- Outer forearm of a robot arm. It rolls about its own length and houses the drive that bends the wrist.
- Datum: crossing of the roll axis z and the bend axis x.
- Lower end: a round coupling, 84 mm across, reaches in from z = −188 to −174. The link below is 96 mm across and ends at z = −188; this part turns against it.
- The joint there has to be closed from outside, in one angular position only, and hidden by a soft ring 12 mm wide.
- Bend drive: 80 mm pilot, seated at x = −20, entered from −x; eight M3 screws on a 73 mm circle, at 45° and 75° from +z toward +y and every 90° on from each; a 3 mm dowel on the same circle at +y, which stands 4 mm out of the drive; 66 mm across behind the seat. The wrist's seam is at x = −68, about 92 mm across. A lip seal 88 mm across, bonded into a rebate in this part, closes it.
- The drive's boards reach x = 45, under a removable cap that begins at x = 27. Below z = −31 the cap's edge slants at 45° toward +x. Three M3 screws on a 79 mm circle hold it, one at +z and one 120° to either side.
- Load at the lower end: 35 N m bending, 54 N m twist.
- 300 needed yearly.

The shape is a tapering tube that runs into a cross barrel. It is sand cast in A356 on its side, round one core held by the three open ends. The walls are 4 mm, and the neck narrows to 82 × 79 mm.

The lower end starts at z = −187.4, which leaves 0.6 mm to the link below. An 84 mm bore takes the coupling and stops it at z = −174. Eight radial M4 screws go in from outside: 54 N m at 42 mm radius is 1290 N, or 160 N each. Seven stand at multiples of 45° and the eighth at 10°, so the holes line up one way only. They lie in a rebate 12 mm wide and 1.2 mm deep for the soft ring, with their heads sunk a further 0.3 mm.

The drive sits on a 9 mm ledge, which is threaded through. Three bosses inside the barrel's rim take the cap's M3 screws.

Only screws hold the coupling, the drive and the cap; without their holes none of the three could be fastened. So the part has eight radial 4.5 mm holes at z = −181.4, countersunk at 90° to 9.6 mm, with their angles counted from +x toward +y; eight M3 threads through the ledge and a 3.05 mm dowel hole 4.5 mm deep in its seat, placed as the brief says; and an M3 thread 7 mm deep in each boss.

The part in FreeCAD (millimetres):

```python
"""Forearm."""

import math
import FreeCAD as App
import Part
from FreeCAD import Vector

FOREARM = 400
WALL = 4  # castings
SEAM_GAP = 0.6
RUN_OUT = 4  # a limb's body runs past its seam, and is faced to length
BAND_D, WRIST_D = 96, 90
ROLL_SEAM = 212  # from the elbow's axis to the end of the link below
BEND_SEAM, FOREARM_SPLIT, FOREARM_SIDE, DOME_R = -68, 27, 92, 33
FOREARM_END = ROLL_SEAM + SEAM_GAP - FOREARM
FOREARM_ROWS = ((FOREARM_END - RUN_OUT, 0, BAND_D, BAND_D), (-155, 0, 93, 93), (-118, 0, 87, 86), (-80, -1, 82, 79), (-42, -5, 86, 76), (0, -10, 100, 76))  # z, x, width, depth
FOREARM_BLEND = 22
FOREARM_RIM = ((FOREARM_SPLIT, 80), (FOREARM_SPLIT, -31), (FOREARM_SPLIT + 40, -71))
COVER_SCREW_INSET = 5.5

SEAT_LEAD_IN = 0.6
SEAT_DEPTH, LEDGE_T = 3, 9
SEAM_SEAL_H = 2
SEAM_LIP = 2
BAND_W = 12
BAND_T = 1.2
COUPLING_D = 84
COUPLING_L = 14
CAST_STOCK = 2

# the wrist's drive, seated behind the seam
DRIVE_D, DRIVE_NECK, DRIVE_PCD = 80, 66, 73
SEAM_D = WRIST_D + 2
SEAT_X, SEAT_R = BEND_SEAM + 48, DRIVE_PCD / 2

ORIGIN, X, Z = Vector(0, 0, 0), Vector(1, 0, 0), Vector(0, 0, 1)


def tan(degrees):
    return math.tan(math.radians(degrees))


def polar(radius, degrees):
    return radius * math.cos(math.radians(degrees)), radius * math.sin(math.radians(degrees))


def outline(points):
    """A closed face through (x, z)."""
    corners = [Vector(x, 0, z) for x, z in points]
    return Part.Face(Part.makePolygon(corners + corners[:1]))


def crotch(part):
    """The edges along which two barrels run into each other."""
    edges = []
    for e in part.Edges:
        box = e.BoundBox
        if isinstance(e.Curve, Part.BSplineCurve) and min(box.XLength, box.YLength, box.ZLength) > 0.01:
            edges.append(e)
    return edges


def barrel(start, side, r, dome_r):
    """The wrist's barrel along x, with a rounded end."""
    top, corner = Vector(start, 0, r + 1), Vector(side, 0, r - 1)
    back, down = (top - corner).normalize(), Vector(0, 0, -1)
    reach = dome_r / math.tan(back.getAngle(down) / 2)
    first, last = corner + back * reach, corner + down * reach
    centre = last - X * dome_r
    middle = centre + (corner - centre).normalize() * dome_r
    lines = Part.makePolygon([last, Vector(side, 0, 0), Vector(start, 0, 0), top, first])
    dome = Part.Arc(first, middle, last).toShape()
    return Part.Face(Part.Wire(lines.Edges + [dome])).revolve(ORIGIN, X, 360)


def forearm_skin(wall=0):
    rows = [Part.Wire([Part.Ellipse(Vector(x, 0, z), width / 2 - wall, depth / 2 - wall).toShape()])
            for z, x, width, depth in FOREARM_ROWS]
    limb = Part.makeLoft(rows, True, False, False, 8)
    body = limb.fuse(barrel(BEND_SEAM - RUN_OUT, FOREARM_SIDE - wall, WRIST_D / 2 - wall, DOME_R - wall))
    return body.makeFillet(FOREARM_BLEND + wall, crotch(body)).Solids[0]


def beyond(rim):
    """All that lies on the cover's side of its rim."""
    far = [(x + 250, z) for x, z in rim]
    face = outline(list(rim) + far[::-1])
    face.translate(Vector(0, -200, 0))
    return face.extrude(Vector(0, 400, 0))


def disc(d, start, end, axis, bore=0):
    solid = Part.makeCylinder(d / 2, end - start, axis * start, axis)
    if bore:
        solid = solid.cut(Part.makeCylinder(bore / 2, end - start, axis * start, axis))
    return solid


def lead_in(d, mouth, axis):
    """The chamfer at the mouth of a bore, which opens against the axis."""
    return Part.makeCone(d / 2 + SEAT_LEAD_IN + 0.2, d / 2 - 0.2, SEAT_LEAD_IN + 0.4, axis * (mouth - 0.2), axis)


def hole_cutter(points, mouth, direction):
    """A hole through (radius, depth), sunk from its mouth."""
    cutter = outline([(0, points[0][1])] + points + [(0, points[-1][1])]).revolve(ORIGIN, Z, 360)
    cutter.Placement = App.Placement(Vector(*mouth), App.Rotation(Z, Vector(*direction)))
    return cutter


CAP_SCREW_R = WRIST_D / 2 - COVER_SCREW_INSET
CAP_SCREW_ANGLES = (90, 210, 330)  # from +y toward +z
COUPLING_SEAT = FOREARM_END - SEAM_GAP + COUPLING_L
COUPLING_ANGLES = (10, *range(45, 360, 45))  # one screw is out of step, so that the forearm goes on one way
DRIVE_SCREW_ANGLES = [a + turn for turn in range(0, 360, 90) for a in (45, 75)]  # from +z toward +y


def forearm_holes():
    holes = []
    # the coupling's screws, from the floor of the band's rebate
    r, head = 4.5 / 2, 9.56 / 2
    end = BAND_D / 2 - BAND_T - COUPLING_D / 2 + 0.3
    for a in COUPLING_ANGLES:
        holes.append(hole_cutter([(head + 0.5, -0.5), (r, head - r), (r, end)],
                                 (*polar(BAND_D / 2 - BAND_T, a), FOREARM_END + BAND_W / 2), (*polar(-1, a), 0)))
    # the drive's screws and dowel
    for a in DRIVE_SCREW_ANGLES:
        z, y = polar(SEAT_R, a)
        holes.append(hole_cutter([(1.5, -0.5), (1.5, LEDGE_T + 0.3)], (SEAT_X, y, z), (1, 0, 0)))
    holes.append(hole_cutter([(3.05 / 2, -0.5), (3.05 / 2, 4.5)], (SEAT_X, SEAT_R, 0), (1, 0, 0)))
    # the cap's screws
    core = 1.5 - 0.5 / 2
    for a in CAP_SCREW_ANGLES:
        thread = Part.makeCylinder(1.5, 7.5, Vector(0, 0, -0.5))
        drilled = Part.makeCylinder(core, 8.5, Vector(0, 0, -0.5))
        tip = Part.makeCone(core, 0, core * tan(20), Vector(0, 0, 8))
        cutter = thread.fuse(drilled).fuse(tip).removeSplitter()
        cutter.Placement = App.Placement(Vector(FOREARM_SPLIT, *polar(CAP_SCREW_R, a)), App.Rotation(Z, Vector(-1, 0, 0)))
        holes.append(cutter)
    return holes


def forearm_room():
    room = forearm_skin(WALL)
    # the cast ring on which the drive is seated
    room = room.cut(disc(SEAM_D + 4, SEAT_X - SEAT_DEPTH, SEAT_X + LEDGE_T, X, DRIVE_NECK + 1 - 2 * CAST_STOCK))
    room = room.cut(disc(BAND_D, FOREARM_END - RUN_OUT - 1, COUPLING_SEAT + WALL, Z, COUPLING_D - 3 * CAST_STOCK))
    boss = Part.makeCylinder(4.8, 16, Vector(FOREARM_SPLIT - 11, 0, CAP_SCREW_R), X)
    for a in CAP_SCREW_ANGLES:
        room = room.cut(boss.rotated(ORIGIN, X, a - 90))
    return room.Solids[0]


forearm = forearm_skin().cut(forearm_room())
for cutter in (
        beyond(FOREARM_RIM),
        Part.makeBox(300, 300, 50, Vector(-150, -150, FOREARM_END - 50)),
        disc(COUPLING_D, FOREARM_END - 1, COUPLING_SEAT, Z),
        lead_in(COUPLING_D, FOREARM_END, Z),
        disc(BAND_D + 10, FOREARM_END - 1, FOREARM_END + BAND_W, Z, BAND_D - 2 * BAND_T),
        # the bores at the seam: seal rebate, pilot, and the way through the ledge
        disc(SEAM_D + 20, BEND_SEAM - 10, BEND_SEAM, X),
        disc(SEAM_D - 2 * SEAM_LIP, BEND_SEAM - 1, BEND_SEAM - SEAM_GAP + SEAM_SEAL_H, X),
        disc(DRIVE_D, BEND_SEAM - 1, SEAT_X, X),
        disc(DRIVE_NECK + 1, BEND_SEAM - 1, SEAT_X + LEDGE_T + 0.5, X),
        lead_in(DRIVE_D, SEAT_X - SEAT_DEPTH, X)):
    forearm = forearm.cut(cutter)
forearm = forearm.cut(forearm_holes())

result = forearm.removeSplitter()
Part.show(result)
```
